Magnet body of a spring-applied motor brake. Datum: the face on the bearing plate, z toward the armature.
- It sits in a ring 68.1 across and 5 deep. Three M4 x 35 screws at a radius of 30, at 30, 150 and 270°, need 10.5 beyond the datum.
- Coil on a bobbin: 34.3 inside, 52.3 outside, 20.2 long, 10 W. Two 1 mm leads leave at 110°, with spare length to stow.
- Nine springs, 5 across, 28 N each at 16.2 long, at a radius of 30, every 40° from 10°. They push a flat armature, 68 across, that stands 0.2 off.
- Three collars at 70, 190 and 310°, radius 30: stubs 4.95 across and 2 long, M3 screws 9.7 deep.
- A turning hub, 19.5 across, enters the middle by 2.5.
- The coil must pull the armature in against all springs.
- 6,000 a year.

The cup is the magnet's iron path, so it is soft steel, S235, turned from a sawn slug; pockets and holes are milled and the whole is zinc-plated.

It is 68 across and 24.5 long. The coil groove runs from 34 to 52.6, is 20.5 deep, and leaves a 4 mm floor. The bore of 21 clears the hub by 0.75 and leaves an inner pole of π/4 × (34² − 21²) = 562 mm². The floor offers the flux π × 34 × 4 = 427 mm², so it works about 1.3 times as hard as the pole.

The spring pockets are 5.5 across and 16 deep, so the springs reach their fitted length at a gap of 0.2. Only 0.95 of wall parts them from the coil. The collar seats are 2.3 deep, so the collars' shoulders rest on the pole face and not on their stubs. At 110° a notch leads the wires into a pocket 12 wide and 18.5 deep for their spare length.

The part in CadQuery (millimetres):

```python
"""Field cup."""

import cadquery as cq

LEAD_IN = 0.5
CLEAR = {2: 2.4, 3: 3.4, 4: 4.5}  # ISO 273 clearance holes
CUP_D = 68
CUP_L = 24.5
CUP_BORE = 21
COIL_BORE, COIL_D, COIL_DEPTH = 34, 52.6, 20.5
BRAKE_R, LEAD_ANGLE = 30, 110
SPRINGS, BRAKE_MOUNTS, COLLARS = range(10, 360, 40), (30, 150, 270), (70, 190, 310)
SPRING_POCKET_D = 5.5
SPRING_DEPTH = 16
NOTCH_W, NOTCH_DEPTH, COLLAR_THREAD, COLLAR_DRILL = 5, 4, 11, 13
STOW_W = 12
STOW_FLOOR_R = 28
STOW_L = 18.5
STOW_R = 3.5
STUB_SEAT_D = 5
STUB_SEAT_L = 2.3
STUB_MOUTH_D = 5.4


def level(z):
    return cq.Workplane("XY", origin=(0, 0, z))


def half_section(*corners):
    """The face to revolve, from (diameter, z) corners."""
    return cq.Workplane("XZ").polyline([(d / 2, z) for d, z in corners]).close()


floor = CUP_L - COIL_DEPTH
cup = half_section(
    (CUP_BORE, 0),
    (CUP_D - 2 * LEAD_IN, 0),
    (CUP_D, LEAD_IN),
    (CUP_D, CUP_L),
    (COIL_D, CUP_L),
    (COIL_D, floor),
    (COIL_BORE, floor),
    (COIL_BORE, CUP_L),
    (CUP_BORE, CUP_L),
).revolve(360, (0, 0, 0), (0, 1, 0))

cup = (
    cup.copyWorkplane(level(CUP_L))
    .polarArray(BRAKE_R, SPRINGS[0], 360, len(SPRINGS))
    .hole(SPRING_POCKET_D, SPRING_DEPTH)
    .polarArray(BRAKE_R, BRAKE_MOUNTS[0], 360, len(BRAKE_MOUNTS))
    .hole(CLEAR[4])
    .polarArray(BRAKE_R, COLLARS[0], 360, len(COLLARS))
    .hole(3, COLLAR_THREAD)
    .polarArray(BRAKE_R, COLLARS[0], 360, len(COLLARS))
    .hole(2.5, COLLAR_DRILL)
    .polarArray(BRAKE_R, COLLARS[0], 360, len(COLLARS))
    .cskHole(STUB_SEAT_D, STUB_MOUTH_D, 90, STUB_SEAT_L)
)

notch = (
    level(CUP_L)
    .center(BRAKE_R, 0)
    .rect(2 * NOTCH_W, NOTCH_W)
    .extrude(-NOTCH_DEPTH)
    .rotate((0, 0, 0), (0, 0, 1), LEAD_ANGLE)
)
stow = (
    level(CUP_L)
    .center(STOW_FLOOR_R + STOW_W / 2, 0)
    .rect(STOW_W, STOW_W)
    .extrude(-STOW_L)
    .edges("|Z")
    .fillet(STOW_R)
    .rotate((0, 0, 0), (0, 0, 1), LEAD_ANGLE)
)

result = cup.cut(notch).cut(stow)
```
